This part hangs the front arm of a hip bracket on a walking aid's waist belt and must slide along the belt when pushed by hand. Taking the belt's mid-height as datum, its edges lie 40 mm above and below, it is 5 mm thick plus a 1 mm binding on the outer face along the top and bottom 10 mm, and it runs straight for 34 mm here; the bracket's 3 mm thick tip lies on the outside, held by two M4 × 6 screws 6.5 mm above and below the datum. The bracket pushes down with 21 N at every stride and may be snatched outward with 150 N, which must leave no bend; nothing may reach more than 5 mm below the belt, where the wearer's groin is, and 4,000 are needed a year.

The downward push is best taken on the belt's top edge, so the clip is one strip, 24 mm wide and 1.5 mm thick, hooked over it. Its legs stand 5 mm apart and squeeze the 6 mm at the top binding, which holds the clip yet lets it slide.

The snatch sizes the strip. From the screws to the top of the bend is 43 mm, so 150 × 43 / 9 mm³ = 720 MPa. Soft C45 would stay bent, and C45 in its usual hardened and tempered state yields at about 490 MPa. So the clip is C67S spring strip, stamped and formed soft, then hardened and tempered to yield above 1,000 MPa.

A 1.5 mm strip is thin for M4. Collars drawn toward the belt give 2.9 mm of thread, about four turns.

The inner leg turns out under the lower edge as a short ledge, which stops the clip from lifting off. It ends level with the binding's face and 2 mm below the belt, with 2.5 mm corners. The outer leg's corners have 6 mm radii. The inner leg also has a 40 × 10 mm slot.

The part in build123d (millimetres):

```python
"""Front belt clip. Ends at its ledge, so that nothing stands in the groin."""

from math import copysign
from build123d import *

TIP_SCREW_PITCH = 13
CLIP_W, CLIP_T, CLIP_GAP, CLIP_OUTER_L, CLIP_INNER_L = 24, 1.5, 5, 55, 78  # hardened: springs back from an outward pull of 180 N
CLIP_BEND_R = 2.5
CLIP_COLLAR_H = 1.4
CLIP_HOOK = 3
CLIP_EYE_W, CLIP_EYE_L, CLIP_EYE_X = 10, 40, 10  # in the inner leg
BELT_H = 80


def stations(path):
    """Frames along a strip's middle line. A step is a length, or (radius, degrees to the left)."""
    at, found = Location(), []
    for step in path:
        if isinstance(step, tuple):
            side = copysign(step[0], step[1])
            found.append([at * Pos(0, side) * Rot(0, 0, step[1] * part) * Pos(0, -side) for part in (0, 0.5, 1)])
        else:
            found.append([at, at * Pos(step, 0)])
        at = found[-1][-1]
    return found


def end_of(path):
    return stations(path)[-1][-1]


def strip_section(path, thickness):
    """The edge view of a bent strip."""
    with BuildSketch() as section:
        with BuildLine():
            for side in (thickness / 2, -thickness / 2):
                for frames in stations(path):
                    points = [(frame * Pos(0, side)).position for frame in frames]
                    (ThreePointArc if len(points) == 3 else Line)(*points)
            for frame in (Location(), end_of(path)):
                Line(*((frame * Pos(0, side)).position for side in (thickness / 2, -thickness / 2)))
        make_face()
    return section.sketch


TIP_SCREWS = [(0, -TIP_SCREW_PITCH / 2), (0, TIP_SCREW_PITCH / 2)]
_bend = CLIP_BEND_R + CLIP_T / 2
_hook = [CLIP_OUTER_L, ((CLIP_GAP + CLIP_T) / 2, 180), CLIP_INNER_L, (_bend, 90)]
FRONT_CLIP_PATH = [*_hook, CLIP_HOOK]
CLIP_SCREW_X = CLIP_OUTER_L - BELT_H / 2


def make_clip(path):
    """Hooks over the belt and pinches it, with a ledge under its lower edge. x runs up the outer leg from its lower end, so the belt's mid-height lies at x = 15; y runs toward the wearer."""
    screws = [(CLIP_SCREW_X + y, 0) for _, y in TIP_SCREWS]
    with BuildPart() as clip:
        extrude(strip_section(path, CLIP_T), CLIP_W / 2, both=True)
        fillet(clip.edges().filter_by(Axis.Y).filter_by_position(Axis.X, -0.1, 0.1), CLIP_W / 4)
        with BuildSketch(Plane.XZ.offset(-CLIP_GAP)):
            with Locations((CLIP_EYE_X, 0)):
                SlotOverall(CLIP_EYE_L, CLIP_EYE_W)
        extrude(amount=-2 * CLIP_T, mode=Mode.SUBTRACT)
        with BuildSketch(Plane.XZ.offset(-CLIP_T / 2)):  # drawn collars
            with Locations(*screws):
                Circle((4 + CLIP_T) / 2)
        extrude(amount=-CLIP_COLLAR_H)
        with Locations(Plane.XZ), Locations(*screws):
            Hole(4 / 2, CLIP_T / 2 + CLIP_COLLAR_H)  # M4
    return clip.part


hook = make_clip(FRONT_CLIP_PATH)
with BuildPart() as clip:
    add(hook)
    fillet(clip.edges().filter_by(Axis.X).filter_by_position(Axis.X, -CLIP_INNER_L, 0).group_by(Axis.Y)[0], CLIP_BEND_R)

result = clip.part
```
